All the oil that lifts a press brake's ram, 19.6 l/min, flows from the valve block on the tank down to a tee behind the ram. Take the tee's centre as zero: its socket faces the rear, and the seat in the block's union lies 407 mm back, 224 mm up and 62 mm to the right, facing forward. The tank's top edge comes forward to 425 mm and stands 150 mm above the tee; another 14 mm pipe drops 265 mm back. At the tee, the 14 mm tube stops 16 mm from the centre, and each nut covers its last 22 mm. A clamp holds it 181 mm back at tee level. Working pressure is 230 bar, relief 315 bar; 200 a year.

Besides the drop, this line must shift 62 mm sideways. A separate jog would take extra bends. Instead I let the falling leg lean by 15 degrees, so it covers 224 mm down and 62 mm across in one run of 232 mm. Both bends stay at 90 degrees and in one plane, so the bender only has to turn the tube half over between them.

The leg drops 325 mm behind the tee, between the tank's edge and the neighbouring pipe. The upper end is then 82 mm long. After a 35 mm bend radius, 47 mm is straight, enough for the fitting and 25 mm more.

Tube of 14 x 2 mm gives a 10 mm bore and 4.2 m/s; a 12 x 2 would run at 6.5 m/s. At 315 bar the wall carries 110 N/mm², which zinc-plated S235 precision tube stands easily.

The model, in OpenSCAD:

```openscad
// Lift feed.

$fn = 96;

TANK_Z = 1710;
TANK_H = 252;
TANK_TOP_T = 8;
DECK = TANK_Z + TANK_H + TANK_TOP_T;
LOW_PORT = [45, 44];  // first value: the tee's y behind the press's bend line, from which MANIFOLD_Y and DROP_Y count too; the second isn't used here
PIPE = [14, 2, 35];  // outside, wall, bend radius
ELBOW_H = 22;
PIPE_SEAT = 16;
LIFT_PIPE_Z = 1820;
MANIFOLD_Y = 560;
MANIFOLD_DEEP = 70;
MANIFOLD_PAD_T = 20;
NG6_F1 = [36.1, -21.5];
LEVEL_A = 54;
LIFT_X = NG6_F1[0] + 25.9;
MANIFOLD_Z = DECK + MANIFOLD_PAD_T;
FEED_Y = MANIFOLD_Y - MANIFOLD_DEEP - ELBOW_H - PIPE_SEAT;
DROP_Y = 370;  // y of the drop

// The run, measured from its first end at the manifold's front
lead = FEED_Y - DROP_Y;
run = FEED_Y - LOW_PORT[0] - PIPE_SEAT;
fall = MANIFOLD_Z + LEVEL_A - LIFT_PIPE_Z;
drop = norm([LIFT_X, fall]);
lean = atan2(LIFT_X, fall);

// Across the pipe, in the plane of its bends; t is 0 along -y and 90 along -z
function across(t) = [sin(t), -cos(t)];

// A ring of points round the pipe's centre line at c (y, z)
function ring(c, t, r) = [
    for (k = [0 : $fn - 1])
        let (a = 360 * k / $fn, p = c + r * sin(a) * across(t))
        [r * cos(a), p[0], p[1]]
];

// Pipe along -y, down by drop and on along -y, with an arc at each corner
module pipe(size, lead, drop, run) {
    d = size[0];
    wall = size[1];
    r = size[2];
    steps = $fn / 4;

    path = [  // centre (y, z), direction
        [[0, 0], 0],
        for (k = [0 : steps])
            let (t = 90 * k / steps)
            [[r - lead, -r] - r * across(t), t],
        for (k = [0 : steps])
            let (t = 90 - 90 * k / steps)
            [[-lead - r, r - drop] + r * across(t), t],
        [[-run, -drop], 0]
    ];
    last = len(path) - 1;

    // Out along the outside and back along the bore
    rings = [
        for (s = path) ring(s[0], s[1], d / 2),
        for (i = [last : -1 : 0]) ring(path[i][0], path[i][1], d / 2 - wall)
    ];
    n = len(rings);

    polyhedron(
        points = [for (loop = rings) for (p = loop) p],
        faces = [
            for (i = [0 : n - 1])
                for (k = [0 : $fn - 1])
                    let (
                        a = i * $fn,
                        b = ((i + 1) % n) * $fn,
                        j = (k + 1) % $fn
                    )
                    each [[a + k, a + j, b + j], [a + k, b + j, b + k]]
        ],
        convexity = 6
    );
}

rotate([0, lean, 0])
    pipe(PIPE, lead, drop, run);
```
